- Forms the ring-shaped opening of a fire nozzle together with the body's mouth.
- Required: 1100 L/min at 1.2 MPa, leaving as an even fog cone of about 100°.
- Datum: the body's lip, x = 0, forward positive. The lip is 63 mm across; behind it a 45° cone narrows to the 50 mm bore.
- The stem comes from behind: 14 mm across up to a shoulder at x −14.6, then a 10.94 mm pilot to x +15 with an M6 thread in its end.
- Forward push of the water: up to 3.4 kN.
- Gritty water at 49 m/s passes its edge.
- 1,000 a year.

Flow fixes the gap. At 49 m/s and an assumed flow coefficient of 0.92, 1100 L/min needs about 405 mm². With a 60 mm rim, the gap to the lip is 2.1 mm: π × 61.5 × 2.1 = 406 mm². A flow test must confirm the coefficient.

The back is a 55° cone facing the body's 45°. The passage therefore narrows up to the lip, and the water is fastest where it leaves, midway between the two walls: a cone of about 100°.

An uneven gap would give an uneven jet, so cone and socket are turned in one chucking. The 11 mm socket is 32.6 mm deep for a steady fit on the pilot. A 26 mm hub in front makes room for that depth and leaves 8 mm of metal under the M6 screw's head. Stainless steel resists rust and wear at the rim.

The model, in CadQuery:

```python
"""Baffle. The jet runs along +z; the body's lip, x = 0 in the brief, is at z = 215 (BODY_X1)."""

import math
import cadquery as cq

BORE = 50  # 2 inch waterway
CLEAR = {3: 3.4, 4: 4.5, 5: 5.5, 6: 6.6, 8: 9}  # clearance holes
BODY_X1 = 215
BODY_LIP_D = 63
MOUTH_ANGLE, BAFFLE_ANGLE, JET_GAP = 45, 55, 2.1
MOUTH_SLOPE, BAFFLE_SLOPE = math.tan(math.radians(MOUTH_ANGLE)), math.tan(math.radians(BAFFLE_ANGLE))
BODY_CONE_X = BODY_X1 - (BODY_LIP_D - BORE) / 2 / MOUTH_SLOPE
BAFFLE_D, BAFFLE_TAIL_D, BAFFLE_FACE, BAFFLE_HUB_D, BAFFLE_END = 60, 14, 220, 26, 241
STEM_PILOT_D = 11
STEM_END = 230


def baffle_cone(radius):
    rim = BODY_CONE_X + (BAFFLE_D - BORE) / 2 / MOUTH_SLOPE + JET_GAP / math.sin(math.radians(MOUTH_ANGLE))
    return rim - (BAFFLE_D / 2 - radius) / BAFFLE_SLOPE


BAFFLE_X0 = round(baffle_cone(BAFFLE_TAIL_D / 2), 1)
BAFFLE_BACK = [(BAFFLE_TAIL_D / 2, BAFFLE_X0), (BAFFLE_D / 2, baffle_cone(BAFFLE_D / 2))]
BAFFLE_FRONT = [(BAFFLE_D / 2, BAFFLE_FACE - 0.5), (BAFFLE_D / 2 - 0.5, BAFFLE_FACE), (BAFFLE_HUB_D / 2, BAFFLE_FACE), (BAFFLE_HUB_D / 2, BAFFLE_END - 1), (BAFFLE_HUB_D / 2 - 1, BAFFLE_END)]
BAFFLE_SOCKET = STEM_END + 3 - BAFFLE_X0

baffle = (
    cq.Workplane("XZ")
    .polyline([(CLEAR[6] / 2, BAFFLE_X0), *BAFFLE_BACK, *BAFFLE_FRONT, (CLEAR[6] / 2, BAFFLE_END)])
    .close()
    .revolve(360, (0, 0, 0), (0, 1, 0))
    .faces("<Z")
    .workplane(origin=(0, 0, 0))
    .hole(STEM_PILOT_D, BAFFLE_SOCKET)
)

result = baffle
```
